We lift bottle layers with a vacuum hood, and this is its roof. Fabric skirts close round it. At roof height the closed skirts pass 458 mm from the centre in x and 616 mm in y. They must press at least 4 mm into foam strips 20 mm thick, which are glued to upright rims under the roof's edges.

Two ribs, 12 mm thick, run under the roof along y at x = ±175 mm. Above it stand a suction pipe, 116 mm inside, at (320, -230); a vent valve with an 80 mm passage at (25, 330); and a vacuum switch with a 10 mm stud at (-70, 330). The roof hangs from the gripper's frame by four bars, 25 mm square, welded on over the ribs at y = ±175 mm. All are aluminium or sit on aluminium pads.

The air inside drops by 20 mbar. Weight comes straight off what the robot can lift. 300 a year.

The skirts set the size. Half the width is 458 + 4 − 20 = 442 mm and half the length 616 + 4 − 20 = 600 mm, so the sheet is 884 × 1,200 mm.

It is flat 5052-H32, laser-cut, because rims, ribs and pads are welded on and this alloy takes that well. Outside air presses with 2,000 Pa, and the widest free strip is the 350 mm between the ribs. At 3 mm thick its stress is 0.002 × 350² / 8 × 6 / 9 = 20 MPa, and it sags about 2.5 mm at most. Sheet of 2 mm would save nearly 3 kg but sag over three times as far.

Three holes match what stands above: 116 mm for the pipe's bore, 80 mm for the vent and 10 mm for the switch. None narrows the air's way.

CAD program (CadQuery, mm):

```python
"""Chamber roof."""

import cadquery as cq


def plate(width, length, t, holes=(), r=4):
    """A rectangle cut from sheet, with round holes of (diameter, places)."""
    blank = (
        cq.Workplane("XY")
        .box(width, length, t, centered=(True, True, False))
        .edges("|Z")
        .fillet(r)
    )
    for d, places in holes:
        blank = (
            blank.faces(">Z")
            .workplane(origin=(0, 0, t))
            .pushPoints(places)
            .hole(d)
        )
    return blank


SPIGOT_W = 120
SHEET_T = 3
CHAMBER_W = 884
CHAMBER_L = 1200
SUCTION_AT = (320, -230)
VENT_AT = (25, 330)
VENT_D = 80
SWITCH_X = -95

result = plate(
    CHAMBER_W,
    CHAMBER_L,
    SHEET_T,
    [
        (SPIGOT_W - 4, [SUCTION_AT]),
        (VENT_D, [VENT_AT]),
        (10, [(VENT_AT[0] + SWITCH_X, VENT_AT[1])]),
    ],
)
```
